Hold a small loudspeaker against its grille inside a robot's front shell.

- The speaker is 28 by 14 mm with round ends. The raised middle of its back is 18 by 10 mm and flat.
- A 1 mm foam ring on its front must be squeezed by 0.39 mm to seal. The speaker's back then lies 1.5 mm in front of the ends of two screw bosses.
- The bosses take 2 mm screws, 18.5 mm to either side of the speaker's centre and level with it.
- The speaker's lead leaves from its back, 5 mm to one side and 4.3 mm below centre, and must stay free.
- No rattle at full volume.
- 10,000 pieces a year.

Two screws and a set squeeze call for a plain bar that seats hard on the bosses. Its own height then fixes the foam's compression, however tightly the screws are driven.

The bar is 1.6 mm thick, 6.4 mm wide and 43.4 mm long, with 2.3 mm holes 37 mm apart. Two ribs, 1.5 mm high, fill the space down to the speaker's back. They are 14 mm long and stand on 4 mm centres, so they press on the flat raised middle along two lines and the speaker can't rock. The bar ends 3.2 mm below centre, which leaves the lead free.

The load is only that of squeezed foam, so ABS is enough. Ribs of 1.4 mm on a 1.6 mm bar keep the moulding even in thickness. The mould has a flat parting and no slides, and the part fits either way round.

The model, in build123d:

```python
"""Speaker clamp. A bar with two ribs."""

from build123d import *

GRILLE_Z = 141.7
SMALL_CLEAR = 2.3
RIB, BOARD = 1.4, 1.6
SPEAKER_SCREW = (18.5, GRILLE_Z, -15.5)
CLAMP_WIDE = 6.4
SPEAKER_SIZE = (28, 14, 4)
SPEAKER_Y = -21


def pair(x, *rest):
    return [(x, *rest), (-x, *rest)]


x, _, y = SPEAKER_SCREW
with BuildPart() as clamp:
    with BuildSketch():
        SlotCenterToCenter(2 * x, CLAMP_WIDE)
        with Locations(*pair(x, 0)):
            Circle(SMALL_CLEAR / 2, mode=Mode.SUBTRACT)
    extrude(amount=-BOARD)
    with BuildSketch():
        with GridLocations(0, 4, 1, 2):
            RectangleRounded(14, RIB, 0.5)
    extrude(amount=y - SPEAKER_Y - SPEAKER_SIZE[2])

result = clamp.part
```
